- Holds at least 8 L of clean water in a robot scrubber and carries the waste tank, with 150 N of water.
- Datum: centre line, 160 mm ahead of the drive axle, on top of the rubber pads it stands on. Places are (left, rear) in mm.
- Room: 152 either side, 115 ahead, 222 behind, its rear corners cut off from (±152, 197) to (±129, 222); the waste tank stands at 110 high.
- From below: a 42 mm square motor at (-12, 1), 30 high, its lead dropping 39 ahead; rods at (-100, 1) and (60, 1), 18 across, 36 high.
- Right through: a 25 mm pipe at (20, 70); its seal's flange, 37 across, hangs 2 under the waste tank.
- Waste tank: two 40 mm pockets at (0, -45) and (45, 162) locate it. Its sump, 48 wide, hangs 24 down at left -46 to 2, from 176 rearward.
- Filling: a 25 mm opening at (-98, 158), 281 high, through a 53 mm passage.
- Below: 12 mm outlet at (-122, 62), 20 mm level switch at (118, 56).
- 1,500 a year.

So many neighbours reach into this space that a plain box won't do, yet it must be one leak-free piece. Rotational moulding in HDPE gives a closed hollow with pockets and a tall neck, from a mould that 1,500 a year can pay for. The wall is 3 mm.

The tank fills its room at 298 × 332 × 110 mm. Rotational moulding holds HDPE to about 1%, so a tank can come out 301 mm wide, and the room has 304 mm; one drawn 302 mm wide could come out at 305 mm and jam. Pockets 39 mm high clear the motor and both rods. The pipe's passage is formed by two tapered cores that meet halfway, and its wall ties roof to floor in the middle, under the waste tank's weight. Cores carry 2.5° of draft, because the tank shrinks on to them.

Two studs, 20 mm high and slightly tapered, enter the waste tank's pockets. The front one, 38.4 mm across at its foot, has 0.8 mm of play all round and locates the tank. They stand 212 mm apart, which can be 2.1 mm out in each tank, so a rear stud of the same size could keep the waste tank from seating: it is 30 mm across, and has 5 mm of play. A notch at the rear leaves 4 mm under its sump. The tank shrinks on to the mould there too, and upright sides would grip it: all the tank's walls lean by 2.5° over their top 27 mm, which opens the notch by 1.2 mm a side at the top. Its front is 5 mm ahead of the sump, because some 220 mm behind the front stud each tank can be 2.2 mm out; with 3 mm, the sump could keep the waste tank from seating. The 40 mm neck rises through the passage. The three openings are drilled after moulding. About 9.3 L remains: 292 × 326 × 104 mm inside, less the pockets.

CAD program (CadQuery, mm):

```python
"""Clean tank. x points left and y to the rear, as in the brief; z is measured from the ground, so the brief's datum lies at z = 157."""

import math
import cadquery as cq

WALL = 3  # of the robot's cover that lies on the chassis plate, not of the tank
SEAM_LOW = 156
PLATE_TOP = SEAM_LOW - WALL
LIFT_X = -12
LIFT_Y = 1
RODS_X = (-100, 60)
SQUEEGEE_Y = 70
SUCTION_X = 20
TANK_WALL, TANK_HALF, TANK_FRONT, TANK_REAR = 3, 149, -112, 220  # the width can come out 1% over, in a room of 304
COLUMNS = [(0, -45), (45, 162)]
COLUMN_D = 40
STUDS_D = (38.4, 30)  # at the foot; the front one locates the waste tank, and the rear one has room for both tanks' shrinkage
TANK_FLOOR = 157
TANK_SPLIT = 267
CORE_DRAFT = 2.5  # the tanks shrink on to their cores
FILLER_AT, FILLER_D, NECK_D, NECK_TOP = (-98, 158), 25, 40, 438
OUTLET_AT = (-122, 62)
LOW_FLOAT_AT = (118, 56)
DRAIN_AT, SUMP_HALF, SUMP_FRONT, SUMP_FLOOR = (-22, 264), 24, 176, 243


def tan(degrees):
    return math.tan(math.radians(degrees))


def at_z(z):
    return cq.Workplane("XY", origin=(0, 0, z))


def outline(points, plane):
    """A closed wire through corners (u, v), or (u, v, radius) where the corner is rounded."""
    corners = []
    for k, p in enumerate(points):
        here = cq.Vector(p[0], p[1])
        a, b = [(cq.Vector(q[0], q[1]) - here).normalized() for q in (points[k - 1], points[(k + 1) % len(points)])]
        if len(p) > 2:
            half = a.getAngle(b) / 2
            leg = p[2] / math.tan(half)
            corners.append((here + a * leg, here + (a + b).normalized() * (p[2] / math.sin(half) - p[2]), here + b * leg))
        else:
            corners.append((here,))
    wire = plane.moveTo(corners[0][0].x, corners[0][0].y)
    for corner, after in zip(corners, corners[1:] + corners[:1]):
        if len(corner) == 3:
            wire = wire.threePointArc(corner[1], corner[2])
        if (after[0] - corner[-1]).Length > 1e-6:
            wire = wire.lineTo(after[0].x, after[0].y)
    return wire.close()


def inset(points, by):
    """The rounded corners of a counterclockwise outline whose sides have moved inward."""
    n = len(points)
    ways = [(cq.Vector(*points[(k + 1) % n][:2]) - cq.Vector(*points[k][:2])).normalized() for k in range(n)]
    moved = []
    for k, (x, y, radius) in enumerate(points):
        a, b = ways[k - 1], ways[k]
        cross = a.cross(b).z
        shift = (b - a) * (by / cross)
        moved.append((x + shift.x, y + shift.y, radius - math.copysign(1, cross) * by))
    return moved


def oblong(u0, u1, v0, v1, radius):
    return [(u0, v0, radius), (u1, v0, radius), (u1, v1, radius), (u0, v1, radius)]


def prism(points, z, depth, draft=0):
    """Extrudes an outline upward from z; with draft it narrows on the way."""
    if not draft:
        return outline(points, at_z(z)).extrude(depth)
    foot = outline(points, at_z(z)).val()
    top = outline(inset(points, depth * tan(draft)), at_z(z + depth)).val()
    return cq.Workplane(obj=cq.Solid.makeLoft([foot, top], True))


def core(at, z, way, d, length):
    """A round core from z, up (way 1) or down (way -1), that narrows on the way."""
    return cq.Solid.makeCone(d / 2, d / 2 - length * tan(CORE_DRAFT), length, cq.Vector(*at, z), cq.Vector(0, 0, way))


def spun(points, at):
    """Revolves an outline (radius, z) about the vertical through a point."""
    return outline(points, cq.Workplane("XZ", origin=(*at, 0))).revolve(360, (0, 0), (0, 1))


def hole(at, z, d, depth):
    return cq.Workplane("XY", origin=(*at, z)).circle(d / 2).extrude(depth)


TANK_PLAN = [(-TANK_HALF, TANK_FRONT, 16), (TANK_HALF, TANK_FRONT, 16), (TANK_HALF, TANK_REAR, 42), (-TANK_HALF, TANK_REAR, 42)]
TANK_R = 9
RISER_AT = (SUCTION_X, SQUEEGEE_Y)
MOTOR_POCKET, POCKET_TOP, ROD_POCKET_D = (LIFT_X - 31, LIFT_X + 31, LIFT_Y - 48, LIFT_Y + 31, 14), PLATE_TOP + 43, 34
ROD_PLACES = [(x, LIFT_Y) for x in RODS_X]


def round_ends(form, radius):
    ends = form.edges("<Z").vals() + form.edges(">Z").vals()
    return form.newObject(ends).fillet(radius)


def clean_tank_form(t):
    low, high, pocket = TANK_FLOOR + t, TANK_SPLIT - t, POCKET_TOP + t
    left, right, front = DRAIN_AT[0] + SUMP_HALF + 3, DRAIN_AT[0] - SUMP_HALF - 3, SUMP_FRONT - 5
    notch = [(left, TANK_REAR, 12), (left, front, 14), (right, front, 14), (right, TANK_REAR, 12)]  # takes the waste tank's sump
    step = prism(inset(oblong(right - 30, left + 30, front - 30, TANK_REAR, 12), t), low, SUMP_FLOOR - 4 - t - low)
    step = round_ends(step, TANK_R - t)

    plan, bend = inset([*TANK_PLAN[:3], *notch, TANK_PLAN[3]], t), SUMP_FLOOR - 3  # 1 above the notch's floor
    form = prism(plan, low, bend - low)
    form = form.union(prism(plan, bend, high - bend, CORE_DRAFT))  # the walls lean, so that the notch lets go of the mould

    # A way through the tank, formed by two tapered cores that meet at the parting.
    for z, way in ((low, 1), (high, -1)):
        form = form.cut(core(RISER_AT, z, way, 38 + 2 * t * (1 - tan(CORE_DRAFT)), (high - low) / 2))

    form = form.cut(prism(inset(oblong(*MOTOR_POCKET), -t), low, pocket - low, CORE_DRAFT))
    for p in ROD_PLACES:
        form = form.cut(core(p, low, 1, ROD_POCKET_D + 2 * t, pocket - low))
    form = form.edges().filter(lambda e: abs(e.Center().z - pocket) < 0.1).fillet(6 + t)
    form = round_ends(form, TANK_R - t)
    form = form.union(step)

    tower = spun([(0, high - 2), (34, high - 2), (34, high), (23 - t, high, 6 + t), (NECK_D / 2 - t, NECK_TOP - 14), (NECK_D / 2 - t, NECK_TOP - t, 4 - t), (0, NECK_TOP - t)], FILLER_AT)
    form = form.union(tower)
    for p, d in zip(COLUMNS, STUDS_D):
        stud = spun([(0, high - 2), (COLUMN_D / 2 + 6, high - 2), (COLUMN_D / 2 + 6, high), (d / 2 - t, high, 3 + t), (d / 2 - 0.9 - t, high + 20, 7 - t), (0, high + 20)], p)
        form = form.union(stud)
    return form


tank = (
    clean_tank_form(0)
    .cut(clean_tank_form(TANK_WALL))
    .cut(hole(FILLER_AT, NECK_TOP - 5, FILLER_D, 6))
    .cut(hole(OUTLET_AT, TANK_FLOOR - 1, 12, 5))
    .cut(hole(LOW_FLOAT_AT, TANK_FLOOR - 1, 20, 5))
)

result = tank
```
